- Job: hold a robot's two charging contacts under its steel floor plate and insulate them from it. 29.2 V, 12 A.
- Datum: the plate's underside, midway between the contacts.
- Contacts: 48 apart. Each has a head 24 across and 3 thick, a neck 8 across and 14 long, and then an M5 thread, 31 in all above the head. The heads' upper faces lie 12 below the plate.
- Plate: 3 thick, with a 14.6 hole over each contact and 4.5 holes 47 to each side of the middle. Nuts and cable ends sit above the plate.
- Charger: the robot reverses over two sprung pads, which press with about 10 N each.
- Place: 24 above a floor that is mopped wet.
- 300 a year.

The block must insulate, stay sound when wet and have bosses on one side. At 300 a year I print it in PA12 powder and pay for no mould.

The body is 112 × 34 × 12, so the contact heads sit at the depth asked for. Two bosses, 14 across and 7 high, pass through the plate's holes and end 4 above it. Each nut then clamps on nylon, and the contact's 8 neck, the metal nearest to the plate, stays 3.3 from the steel.

Inside, a 9 bore takes the 8 neck up to 3 above the plate's underside. From there a 5.5 hole leaves 4 of solid nylon under the nut.

The front and rear lower edges have 4 mm chamfers.

Tapping screws come down through the plate into 3.1 pilot holes at both ends.

CAD program (build123d, mm):

```python
"""Dock block."""

from build123d import *

CLEAR = {3: 3.4, 4: 4.5, 5: 5.5, 6: 6.6, 8: 9, 10: 10.5}
TAPPING_PILOT = 3.1
UP, DOWN = (Align.CENTER, Align.CENTER, Align.MIN), (Align.CENTER, Align.CENTER, Align.MAX)
DOCK_BLOCK = (112, 34, 12)
DOCK_PITCH = 48
DOCK_SCREWS = 94
DOCK_BOSS = 14
DOCK_BOSS_H = 7
CONTACT_NECK = (8, 14)


def grid(places, dx=0, dy=0):
    """Two or four places about each of these."""
    return [p * Pos(x, y) for p in places for x in sorted({-dx / 2, dx / 2}) for y in sorted({-dy / 2, dy / 2})]


def pierce(places, d, depth=6):
    """Holes that reach so far each way from their places."""
    with Locations(*places):
        Cylinder(d / 2, 2 * depth, mode=Mode.SUBTRACT)


with BuildPart() as block:
    Box(*DOCK_BLOCK, align=DOWN)
    chamfer(block.edges().filter_by(Axis.X).group_by(Axis.Z)[0], 4)
    with Locations(*grid([Pos()], DOCK_PITCH)):
        Cylinder(DOCK_BOSS / 2, DOCK_BOSS_H, align=UP)
    pierce(grid([Pos()], DOCK_PITCH), CLEAR[5], DOCK_BLOCK[2])
    pierce(grid([Pos(0, 0, -DOCK_BLOCK[2])], DOCK_PITCH), CONTACT_NECK[0] + 1, CONTACT_NECK[1] + 1)
    pierce(grid([Pos()], DOCK_SCREWS), TAPPING_PILOT, DOCK_BLOCK[2])

result = block.part
```
